- One of two folding blades on a drone's lifting rotor that turns anticlockwise, seen from above.
- Datum: the rotor's shaft. The rotor is 381 mm across, with 132 mm of pitch.
- The blade swings on an 8 mm post, 16 mm from the shaft, between two plastic washers of 14 mm that stand 4.4 mm apart. A wave spring washer on the upper one presses them to the root and yields if the root is a little thicker.
- A rib 8 mm wide and 22 mm long, centred on the shaft and square to the open blades, limits the fold. At least 90° each way is needed.
- Speed: up to 8,880 rpm. Full thrust is 24.5 N for the pair.
- Outdoors, dry, −10 to 40 °C.
- 16,000 a year.

The pull at speed decides the root. I expect about 14 g with its centre 86 mm out, which gives 1,040 N at 8,880 rpm. Glass-filled nylon, PA6-GF30, carries that and moulds the twisted shape in one shot.

The root is 17 mm wide and 4.4 mm thick round an 8.2 mm eye. Beside the eye 8.8 × 4.4 mm is left, at 27 MPa. The 13 × 3.4 mm shank sees about 32 MPa from the pull alone; thrust bends it as well, so it is the section to test. The rounded root meets the rib after 106° of fold.

Outside the shank the blade twists to its full pitch: 16° at 72 mm radius, where the blade is widest at 35 mm seen from above, and 6° at the tip, where it is 11 mm. Thickness falls from 3.7 to 1.3 mm, since less blade pulls on each section further out.

The mould parts along both edges, so no slide is needed. The trailing edge keeps a 0.7 mm land, and the gate is at the root.

CAD program (FreeCAD, mm):

```python
"""Propeller blade CCW."""

import math

import FreeCAD as App
import Part
from FreeCAD import Vector

PROP_D, PROP_PITCH, BLADE_PIVOT, BLADE_ROOT_D, BLADE_ROOT_T, SHANK_W = 381, 132, 16, 17, 4.4, 13
BLADE_EYE = 8.2
BLADE_ROOT_END = 22.5
BLADE_ROWS = [(30, SHANK_W, 3.4, 0, 6.5), (36, SHANK_W, 3.4, 0, 6.5), (42, 16, 3.6, 0.3, 7.5), (50, 24, 3.7, 0.7, 10), (60, 32, 3.6, 0.95, 12.5), (72, 35, 3.4, 1, 13.5), (88, 34, 3.1, 1, 13.5), (108, 31, 2.8, 1, 12.5),
              (130, 27, 2.4, 1, 11), (152, 23, 2, 1, 9.5), (170, 19.5, 1.7, 1, 8), (182, 16.5, 1.5, 1, 6), (PROP_D / 2, 11, 1.3, 1, 2)]


def blade_stations(hand):
    """For each row: the leading and the trailing edge as points from the pivot, the thickness, and the share of the full pitch angle. The faces between are the blade."""
    for radius, chord, thick, share, lead in BLADE_ROWS:
        rise = share * PROP_PITCH / (2 * math.pi * radius)
        nose, tail = [Vector(radius - BLADE_PIVOT, hand * y, y * rise) for y in (lead, lead - chord)]
        yield nose, tail, thick, share


hand = 1

profile = [(0.03, 0.45), (0.12, 0.8), (0.3, 1), (0.55, 0.85), (0.8, 0.45), (1, 0)]  # share of the chord, share of the thickness
sections = []
for nose, tail, thick, share in blade_stations(hand):
    upper = 0.5 + 0.35 * share  # round at the shank, flat-bottomed further out
    top, bottom = [[nose + (tail - nose) * c + Vector(0, 0, way * (0.35 + (thick - 0.7) * t * full)) for c, t in profile] for way, full in ((1, upper), (-1, 1 - upper))]
    curve = Part.BSplineCurve()
    curve.interpolate(Points=[*top[::-1], nose, *bottom], Parameters=[float(i) for i in range(2 * len(profile) + 1)])
    sections.append(Part.Wire([curve.toShape(), Part.LineSegment(bottom[-1], top[-1]).toShape()]))
blade = Part.makeLoft(sections, True, False, False, 8)

r = BLADE_ROOT_D / 2
x = BLADE_ROOT_END - r
z = -BLADE_ROOT_T / 2
outline = Part.Wire([
    Part.LineSegment(Vector(0, -r, z), Vector(x, -r, z)).toShape(),
    Part.Arc(Vector(x, -r, z), Vector(BLADE_ROOT_END, 0, z), Vector(x, r, z)).toShape(),
    Part.LineSegment(Vector(x, r, z), Vector(0, r, z)).toShape(),
    Part.Arc(Vector(0, r, z), Vector(-r, 0, z), Vector(0, -r, z)).toShape(),
])
root = Part.Face(outline).extrude(Vector(0, 0, BLADE_ROOT_T))
eye = Part.makeCylinder(BLADE_EYE / 2, BLADE_ROOT_T, Vector(0, 0, z))

result = blade.fuse(root).cut(eye)
Part.show(result)
```
